A small gearmotor is held at its front only; its tail needs support inside a tube. 600 supports a year.

Requirements, from the common axis of motor and tube:
- Motor can 24.4 mm in diameter; tube bore 38 mm.
- The support stands against a shoulder in the bore. An M4 set screw with a flat point comes through the tube wall 4 mm from that shoulder and must hold it and stop it turning.
- Seen from the top, the screw is 50° round in one kind of tube and 110° in the other, to the left or to the right. One part must serve all four cases.
- On top of the can sits a thermal switch, 5.4 wide, reaching 14.8 mm from the axis. It slides in lengthwise with the motor, after the support is in place.
- The can may reach 75 °C. The support must not scratch it.

An open ring does all of this. It is turned from acetal, which is soft against the can and stands its 75 °C.

The outside is 37.9 and the bore 24.5, so ring and motor both slide in by hand. The ring is 8 mm wide, which puts the set screw on its middle.

An 8 mm gap at the top lets the 5.4 mm switch pass with 1.3 on each side. The gap also makes the ring springy: the set screw squeezes it onto the can and takes up the 0.1 mm of play.

Four drilled dimples, 4.2 across, lie 50° and 110° to either side of the gap. The screw's point enters whichever one faces it and keeps the gap upright. The wall is 6.7 thick, so over 4 mm remains under each dimple.

The part in CadQuery (millimetres):

```python
"""Motor steady, the support. z is the common axis and y is up; angles count from +x, so the top is at 90.
z = 0 is the middle of the ring's width, 4 mm from the shoulder."""

import math
import cadquery as cq

EDGE = 0.5  # lead-in and edge chamfers
TUBE_BORE = 38
CORE_L = 30
STEADY_AT = 19
FRONT_STEADY = 140
REAR_STEADY = 200  # the set screw in the other kind of tube, 110 from the top
CAN_D = 24.4
STEADY_D, STEADY_BORE, STEADY_W = TUBE_BORE - 0.1, CAN_D + 0.1, 2 * STEADY_AT - CORE_L
STEADY_GAP = 8  # stands at the top, and passes the thermal switch with its leads
DIMPLE_D, DIMPLE, DRILL_POINT = 4.2, 1.1, 118  # takes the set screw's tip
DIMPLE_ANGLES = [turn for angle in (FRONT_STEADY, REAR_STEADY) for turn in (angle, 180 - angle)]  # a steady fits either tube, either way round
DIMPLE_CONE = DIMPLE_D / 2 / math.tan(math.radians(DRILL_POINT / 2))

steady = (
    cq.Workplane("XY", origin=(0, 0, -STEADY_W / 2))
    .circle(STEADY_D / 2)
    .circle(STEADY_BORE / 2)
    .extrude(STEADY_W)
    .edges("%CIRCLE")
    .chamfer(EDGE)
    .cut(cq.Workplane("XY").box(STEADY_GAP, STEADY_D, STEADY_W, centered=(True, False, True)))
)

floor = STEADY_D / 2 - DIMPLE
drill = (
    cq.Workplane("XY")
    .polyline([
        (floor - DIMPLE_CONE, 0),
        (floor, DIMPLE_D / 2),
        (STEADY_D / 2 + 1, DIMPLE_D / 2),
        (STEADY_D / 2 + 1, 0),
    ])
    .close()
    .revolve(360, (0, 0, 0), (1, 0, 0))
)
for angle in DIMPLE_ANGLES:
    steady = steady.cut(drill.rotate((0, 0, 0), (0, 0, 1), angle))

result = steady
```
